Design the part that holds a wheel's gearmotor on the base plate of a small indoor robot, two per robot and 2,000 a year. The axle lies 30 mm above the plate. The reducer has a 48 mm barrel, which points outward to the wheel, and behind it a 54 mm square flange with four M4 threads, 8.5 mm deep, on a 60 mm circle at 45°. From that flange's face, the wheel's inner side is 22 mm outboard. The plate has 5.5 mm holes at 38 and 49 mm to each side of the axle, and 4 mm dowels standing 4.6 mm proud at 29 mm to each side. All of these lie on a line 6 mm outboard of the flange's face. The wheel's middle is 38 mm outboard of that face and may take a jolt of 500 N; drive torque peaks at 5.3 N m. A replacement must keep the wheel's alignment.

The wheel hangs outboard, so the foot is what counts. A jolt of 500 N lifts the outer side, 38 mm from the foot's inner edge, giving 19 N m. The plate is 12 mm thick, so the screws pull 6 mm from that edge and need 3.2 kN together, which four M5 hold. Twelve millimetres also leaves 10 mm of air to the wheel.

It is milled from 6061 flat bar in three set-ups. The 48 mm bore centres the reducer's barrel. The four M4 heads sink into 5 mm counterbores on the wheel's side. The foot is 110 mm wide and 18 mm high to take the blind M5 threads; above it the plate narrows to 68 mm round the reducer.

One dowel enters a round hole and fixes the position. The other enters a slot 6 mm long, which sets only the toe, so the pitch of the dowels needn't be exact.

The model, in CadQuery:

```python
"""Drive bracket. About the axle, with y up; the reducer's flange seats on z = 0."""

import cadquery as cq

BASE_Z = 25
M4_HOLE = 4.5
WHEEL_D = 110
AXLE_Z = WHEEL_D / 2
BRACKET_T, BRACKET_W, BRACKET_FOOT_H, BRACKET_CROWN = 12, 110, 18, 34
BRACKET_SCREW_YS = (-49, -38, 38, 49)
BRACKET_DOWEL_Y = 29
DOWEL_D = 4
DOWEL_DEPTH = 6
DOWEL_HOLE_D = DOWEL_D + 0.02
DOWEL_SLOT_L = 6
COUNTERBORE_D, COUNTERBORE_DEPTH = 8, 5
CHAMFER = 0.5
REDUCER_D = 48
REDUCER_PCD = 60

TAP_L, TAP_DRILL_L = 10, 14  # blind M5 holes


def blind_hole(d, depth, drill, drilled):
    """The room of a tapped or reamed hole, up along y from y = 0, with its drill's point."""
    return (
        cq.Workplane("XY")
        .polyline([(0, 0), (d / 2, 0), (d / 2, depth), (drill / 2, depth), (drill / 2, drilled), (0, drilled + 0.3 * drill)])
        .close()
        .revolve(360, (0, 0, 0), (0, 1, 0))
    )


def tapped(d, pitch):
    return blind_hole(d, TAP_L, d - pitch, TAP_DRILL_L)


foot, half = BASE_Z - AXLE_Z, BRACKET_W / 2
shoulder = foot + BRACKET_FOOT_H

bracket = (
    cq.Workplane("XY")
    .polyline([(-half, foot), (half, foot), (half, shoulder), (BRACKET_CROWN, shoulder), (BRACKET_CROWN, BRACKET_CROWN),
               (-BRACKET_CROWN, BRACKET_CROWN), (-BRACKET_CROWN, shoulder), (-half, shoulder)])
    .close()
    .extrude(-BRACKET_T)
)
for size, x, y in ((1, half, foot), (3, half, shoulder), (7, BRACKET_CROWN, shoulder), (20, BRACKET_CROWN, BRACKET_CROWN)):
    bracket = (
        bracket.edges("|Z")
        .filter(lambda e: abs(abs(e.Center().x) - x) < 0.01 and abs(e.Center().y - y) < 0.01)
        .fillet(size)
    )

bracket = (
    bracket.faces(">Z").workplane(origin=(0, 0, 0))
    .cskHole(REDUCER_D, REDUCER_D + 2 * CHAMFER, 90)
    .faces("<Z").workplane(origin=(0, 0, 0))
    .polarArray(REDUCER_PCD / 2, 45, 360, 4)
    .cboreHole(M4_HOLE, COUNTERBORE_D, COUNTERBORE_DEPTH)
)

for y in BRACKET_SCREW_YS:
    bracket = bracket.cut(tapped(5, 0.8).translate((y, foot, -BRACKET_T / 2)))

dowel_hole = blind_hole(DOWEL_HOLE_D, DOWEL_DEPTH, DOWEL_D - 0.2, DOWEL_DEPTH + 0.6)
dowel_lead = (
    cq.Workplane("XZ", origin=(-BRACKET_DOWEL_Y, foot, -BRACKET_T / 2))
    .circle(DOWEL_HOLE_D / 2 + CHAMFER)
    .extrude(-CHAMFER, taper=45)
)
bracket = bracket.cut(dowel_hole.translate((-BRACKET_DOWEL_Y, foot, -BRACKET_T / 2))).cut(dowel_lead)

for lead, depth, taper in ((0, DOWEL_DEPTH, 0), (CHAMFER, CHAMFER, 45)):  # the second dowel only sets the toe, in a slot
    slot = (
        cq.Workplane("XZ", origin=(BRACKET_DOWEL_Y, foot, -BRACKET_T / 2))
        .slot2D(DOWEL_SLOT_L + 2 * lead, DOWEL_HOLE_D + 2 * lead)
        .extrude(-depth, taper=taper)
    )
    bracket = bracket.cut(slot)

result = bracket
```
